What's wanted is the piston of a hopping robot's leg: a double-acting air cylinder with a 25 mm bore. One piece. It moves with the foot, so keep it under 30 g.

- Seals: two U-cups 19 x 25 x 3 mm, one facing each chamber, and a slit guide band 4 mm wide and 1.55 mm thick.
- Rod: a hollow tube. Its end is a plain tip, 8.7 mm outside, 7 mm inside and 4.5 mm long, followed by 11.5 mm of M10 x 1; beyond that it is 9.96 mm. The upper chamber must not leak into it.
- Below the piston a pad 20 mm across and 15 mm long meets the bottom cap's floor. The rod's bush is centred 22.5 mm below that floor. At full stroke, band and bush must be at least 62 mm apart between centres.
- Length: 46 mm at most, for the stroke.
- Pressure up to 17 bar.

Low mass points to aluminium. 6061-T6 is turned with lands, grooves, bore and thread in one chucking, so seals and rod share an axis. It comes to about 23 g.

The head is 24.4 mm across and 18 mm long, so the band touches the barrel and the metal doesn't. The band sits midway between the two cup grooves.

A longer head would give the guided length but add mass. Instead a 14 mm stop tube runs down to a 20 mm seat for the pad. The piston is 42 mm long, and band and bush end up 42 - 9 + 15 + 22.5 = 70.5 mm apart.

The rod enters from below and its tip seats on the floor of a blind bore. The 6 mm crown above it is solid and closes the hollow rod. At 17 bar, 835 N on the tip's 21 mm² is 40 MPa. Flats 17 mm apart on the pad seat hold the piston while the rod is tightened. The crown doesn't keep out the lower chamber's air, which can creep along the thread into the rod, so the thread is assembled with anaerobic sealant, which also locks it.

CAD program (CadQuery, mm):

```python
"""Leg piston. The crown on z = 0, z pointing down toward the foot. Stop tube and pad keep band and bush 70 apart at full stroke; the rod's tip seats on the floor of its bore."""

import cadquery as cq

PIPE = 9.73
TAP_DRILL = {3: 2.5, 4: 3.3, 5: 4.2, 6: 5.0, 10: 9.0, 28: 27.0, PIPE: 8.8}
LEAD = 0.5
LEG_CYL_BORE, LEG_CYL_ROD_D = 25, 10
CAP_D = 32
PISTON_L, PISTON_HEAD, PISTON_PLAY, STOP_TUBE_D, PAD_SEAT_L, PISTON_FLATS = 42, 18, 0.6, 14, 6, 17
CUP_ROOM = 3.4
CUP_LAND = 2
PISTON_CUP = 3
CUP_GROOVES = (CUP_LAND + CUP_ROOM / 2, PISTON_HEAD - CUP_LAND - CUP_ROOM / 2)
BAND_W, BAND_T = 4, 1.55  # guide band groove to ISO 10766
ROD_SEAT = 36
ROD_ROOM = 20
ROD_ROOM_D = 10.5
RELIEF_W = 1.5
PAD_D = 20


def groove(root_d, outer_d, z, width):
    """The ring that cuts a groove centred on z."""
    return (
        cq.Workplane("XY", origin=(0, 0, z - width / 2))
        .circle(outer_d / 2)
        .circle(root_d / 2)
        .extrude(width)
    )


body = (
    cq.Workplane("XY")
    .circle((LEG_CYL_BORE - PISTON_PLAY) / 2)
    .extrude(PISTON_HEAD)
    .edges("%CIRCLE")
    .chamfer(LEAD)
)
for z in CUP_GROOVES:
    body = body.cut(groove(LEG_CYL_BORE - 2 * PISTON_CUP, LEG_CYL_BORE, z, CUP_ROOM))
body = body.cut(groove(LEG_CYL_BORE - 2 * BAND_T, LEG_CYL_BORE, PISTON_HEAD / 2, BAND_W))

stop_tube = cq.Workplane("XY").circle(STOP_TUBE_D / 2).extrude(PISTON_L)
pad_seat = cq.Workplane("XY", origin=(0, 0, PISTON_L - PAD_SEAT_L))
pad = (
    pad_seat.circle(PAD_D / 2)
    .extrude(PAD_SEAT_L)
    .intersect(pad_seat.rect(PISTON_FLATS, CAP_D).extrude(PAD_SEAT_L, combine=False))
)

result = (
    body.union(stop_tube)
    .union(pad)
    .faces(">Z")
    .workplane(origin=(0, 0, PISTON_L))
    .cskHole(ROD_ROOM_D, ROD_ROOM_D + 2 * LEAD, 90, depth=ROD_ROOM)
    .moveTo(0, 0)
    .hole(LEG_CYL_ROD_D, ROD_SEAT - RELIEF_W)
    .moveTo(0, 0)
    .hole(TAP_DRILL[LEG_CYL_ROD_D], ROD_SEAT)
)
```
